Design the arm that carries one motor of a folding mini quadcopter; all four corners swing the same way round, 116° by hand, and we make 1.2 million arms a year. With the pivot at x = 0 and heights from the floor, it turns on a 3.5 mm post between faces at z = 14.5 and 21.7, stops on walls 2.75 mm either side of the pivot's centreline, stays under z = 22.5 there, and clicks open and folded past a sprung finger whose face is 4.19 mm behind the pivot and whose tip is at z = 14.8. The motor at x = 17 is a 6 x 17 mm can with its top at z = 26.7, under a propeller at z = 28.2; a foot plugs in below it with 1.5 mm wide barbs on both flanks at z = 8.75 and passes on 10 N of landing load at x = 14. Hide two 0.5 mm leads, and give a clip-on guard something to catch.

Since every corner folds the same way, one ABS moulding serves all four. The barrel is 8 mm across and 7.0 mm high in a 7.2 mm gap, so it turns freely. Two lobes on it reach a radius of 4.85 mm and click past the finger at the two ends of the swing.

The beam is 5.5 mm wide and 7.7 mm deep, open below as a 3.2 mm channel for the leads. Its weakest place is where they come up beside the barrel: two walls of 1.15 x 7.0 mm. The landing gives 10 N x 11.1 mm / 18.8 mm³ = 5.9 MPa there, well inside ABS.

A core pin forms the motor's bore from below. Four slim ribs centre the can, tight by only 0.03 mm under the crown, where the pod is a closed ring. The crown stops the can. Slides form its four windows and the slots for the foot's barbs. A hooded lug on the outside takes the guard.

The part in build123d (millimetres):

```python
"""Arm."""

import functools
import math
from build123d import *

ARM = 17  # fold axis to rotor axis
FOLD = 116  # all four arms swing the same way round, each pod into one hollow of the body
WALL = 1.05
RIB = 1.05
DRAFT, FINE_DRAFT = 1.0, 0.5
PLAY = 0.1
SEAM_Z = 14.5  # where the two shells meet
BORE_D = 3.7
BARREL_R, BARREL_TOP = 4.0, 21.6
LOBE_AT, LOBE_R, LOBE_H, LOBE_PAST = 4.35, 0.5, 1.0, 9  # a lobe rests so many degrees past the finger's middle, and keeps it 0.37 from its free shape
BEAM_W, BEAM_Z, BEAM_TOP = 5.5, SEAM_Z + PLAY, 22.3
CHANNEL, BORE_TAPER, CRUSH_RIB, CRUSH, CRUSH_TAPER = 3.2, 0.18, 0.25, 0.05, 0.09
POD_R, POD_Z, LEDGE_Z, CROWN_Z = 4.6, 7.2, 23.2, 27.9
CROWN_POST, CROWN_FLAT, CROWN_HOLE, CROWN_R = 2.1, 3.5, 4.5, 4.35
SLOT_W, SLOT_Z, SLOT_TOP = 1.8, 8.25, 15.3
LUG_W, LUG_R, LUG_TOP, LUG_LIP, LUG_END = 5.0, 5.7, 21.3, 1.3, 15.9
MOTOR_D = 6
MOTOR_L = 17
MOTOR_TOP = 26.7
ON_FLOOR = (Align.CENTER, Align.CENTER, Align.MIN)


def tan(angle):
    return math.tan(math.radians(angle))


def level(z):
    return Plane.XY.offset(z)


def near(shapes, *places):
    return [min(shapes, key=lambda s: (s.center() - Vector(p)).length) for p in places]


LOBES = (180 - LOBE_PAST, 180 + LOBE_PAST - FOLD)  # open, folded


def pod_radius(z):
    return POD_R - abs(BEAM_TOP - z) * tan(DRAFT)


@functools.cache
def motor_seat():
    """The pod's bore for the 6 mm can: tight under the crown, drafted below, where four slim crush ribs centre the can: a light push fit.
    They taper toward the mouth, so that they pinch hardest in the closed ring under the windows and only lightly below it, and run up to the closed end, so that the core pin draws out of them."""
    can, mouth = MOTOR_D / 2, MOTOR_D / 2 + BORE_TAPER
    with BuildPart() as seat:
        with BuildSketch(Plane.XZ):
            Polygon((0, POD_Z), (mouth + 0.2, POD_Z), (mouth, POD_Z + 0.3), (can - 0.02, MOTOR_TOP), (CROWN_HOLE / 2, MOTOR_TOP), (CROWN_HOLE / 2 + 0.1, CROWN_Z), (0, CROWN_Z), align=None)
        revolve(axis=Axis.Z)
        start, lead_in, slim = MOTOR_TOP - MOTOR_L - 1, 1.5, CRUSH_RIB - CRUSH_TAPER
        with PolarLocations(can + CRUSH_RIB - CRUSH, 4, 45):
            with Locations((0, 0, start)):
                Cone(slim / 3, slim, lead_in, align=ON_FLOOR, mode=Mode.SUBTRACT)
            with Locations((0, 0, start + lead_in)):
                Cone(slim, CRUSH_RIB, MOTOR_TOP - start - lead_in, align=ON_FLOOR, mode=Mode.SUBTRACT)
    return Location((ARM, 0, 0)) * seat.part


@functools.cache
def make_arm():
    """Fold axis on z, the rotor axis at x = ARM."""
    roof = BEAM_TOP - WALL
    with BuildPart() as pod:
        with BuildSketch(Plane.XZ) as outline:
            Polygon((0, POD_Z), (pod_radius(POD_Z), POD_Z), (POD_R, BEAM_TOP), (CROWN_R, CROWN_Z), (0, CROWN_Z), align=None)
            fillet(near(outline.vertices(), (POD_R, CROWN_Z)), 0.8)
        revolve(axis=Axis.Z)
        with BuildSketch(level(LEDGE_Z)):  # four windows in the crown, under the flats of its cap
            with GridLocations(CROWN_POST + POD_R, CROWN_POST + POD_R, 2, 2):
                Rectangle(POD_R, POD_R)
        extrude(amount=MOTOR_TOP - LEDGE_Z, mode=Mode.SUBTRACT)
        with BuildSketch(level(MOTOR_TOP)):
            with GridLocations(CROWN_POST + POD_R, CROWN_POST + POD_R, 2, 2):
                Rectangle(POD_R, POD_R)
            Circle(CROWN_FLAT, mode=Mode.SUBTRACT)
        extrude(amount=CROWN_Z - MOTOR_TOP, taper=-4, mode=Mode.SUBTRACT)
    with BuildPart() as lug:  # hooded catch for a propeller guard
        with BuildSketch(Plane.XZ) as side:
            Polygon((POD_R - 1, LUG_END - 0.6), (POD_R - 0.2, LUG_END), (LUG_R - 0.5, LUG_END + 1.6), (LUG_R - 0.3, LUG_TOP - LUG_LIP - 0.4), (LUG_R, LUG_TOP - LUG_LIP), (LUG_R, LUG_TOP), (POD_R - 1, LUG_TOP), align=None)
            fillet(near(side.vertices(), (LUG_R, LUG_TOP)), 0.3)
        revolve(axis=Axis.Z)
        with BuildSketch(level(LUG_TOP)):
            Rectangle(2 * LUG_R, LUG_W, align=(Align.MIN, Align.CENTER))
        extrude(amount=-6, taper=FINE_DRAFT, mode=Mode.INTERSECT)
        with Locations((POD_R, 0, LUG_TOP - LUG_LIP)):
            Box(4, LUG_W - 1.8, 5, align=(Align.CENTER, Align.CENTER, Align.MAX), mode=Mode.SUBTRACT)
    with BuildPart() as lobe:  # clicks past the detent finger at 12 to 16 N mm; its top slopes only beyond a radius of 4.35, outside the finger's face, so put the arm on its post half folded, where both lobes clear the finger
        with BuildSketch(level(BEAM_Z)):
            with Locations((LOBE_AT - LOBE_R, 0)):
                SlotCenterToCenter(2 * LOBE_R, 2 * LOBE_R)
        extrude(amount=LOBE_H + LOBE_R)
        with BuildSketch(Plane.XZ):
            with Locations((LOBE_AT + LOBE_R, BEAM_Z + LOBE_H)):
                Polygon((0, 0), (0, LOBE_R), (-LOBE_R, LOBE_R), align=None)
        extrude(amount=2 * LOBE_R, both=True, mode=Mode.SUBTRACT)
    with BuildPart() as arm:
        with BuildSketch(level(BEAM_TOP)):
            Rectangle(ARM, BEAM_W, align=(Align.MIN, Align.CENTER))
        extrude(amount=BEAM_Z - BEAM_TOP, taper=FINE_DRAFT)
        fillet(arm.edges().filter_by(Axis.X).group_by(Axis.Z)[-1], 0.3)
        with Locations((0, 0, BARREL_TOP)):
            Cylinder(BARREL_R + 0.2, WALL, align=ON_FLOOR, mode=Mode.SUBTRACT)
        with Locations((0, 0, BEAM_Z)):
            Cone(BARREL_R, BARREL_R - 0.07, BARREL_TOP - BEAM_Z, align=ON_FLOOR)
        with Locations(*[Rotation(0, 0, angle) for angle in LOBES]):
            add(lobe.part)
        with Locations((ARM, 0)):
            add([pod.part, lug.part])
        with BuildSketch(Plane.XZ, mode=Mode.PRIVATE) as bore:
            Polygon((0, BEAM_Z), (BORE_D / 2 - 0.03, BEAM_Z), (BORE_D / 2 + 0.04, BARREL_TOP - 0.3), (BORE_D / 2 + 0.25, BARREL_TOP), (0, BARREL_TOP), align=None)
        revolve(bore.sketch.faces(), Axis.Z, mode=Mode.SUBTRACT)
        add(motor_seat(), mode=Mode.SUBTRACT)
        with Locations((ARM, 0, SLOT_Z)):
            with PolarLocations(POD_R - 1, 3, -90, 270):
                Box(3, SLOT_W, SLOT_TOP - SLOT_Z, align=ON_FLOOR, mode=Mode.SUBTRACT)
        with BuildSketch(level(BEAM_Z)):  # way of the leads: up beside the can and along the beam
            with Locations((BORE_D / 2 + RIB - 0.1, 0)):
                Rectangle(ARM - POD_R - BORE_D / 2 - RIB + 0.3, CHANNEL, align=(Align.MIN, Align.CENTER))
        extrude(amount=roof - BEAM_Z, taper=FINE_DRAFT, mode=Mode.SUBTRACT)
        with BuildSketch(level(POD_Z)):
            with Locations((ARM - POD_R + 0.8, 0)):
                Rectangle(3, SLOT_W + 0.25)
        extrude(amount=roof - POD_Z, taper=FINE_DRAFT, mode=Mode.SUBTRACT)
        with BuildSketch(level(roof)):  # here the leads come up and pass over the barrel
            with Locations((BORE_D / 2 + RIB - 0.04, 0)):
                Rectangle(1.5, CHANNEL - 0.12, align=(Align.MIN, Align.CENTER))
        extrude(amount=WALL, mode=Mode.SUBTRACT)
    return arm.part


result = make_arm()
```
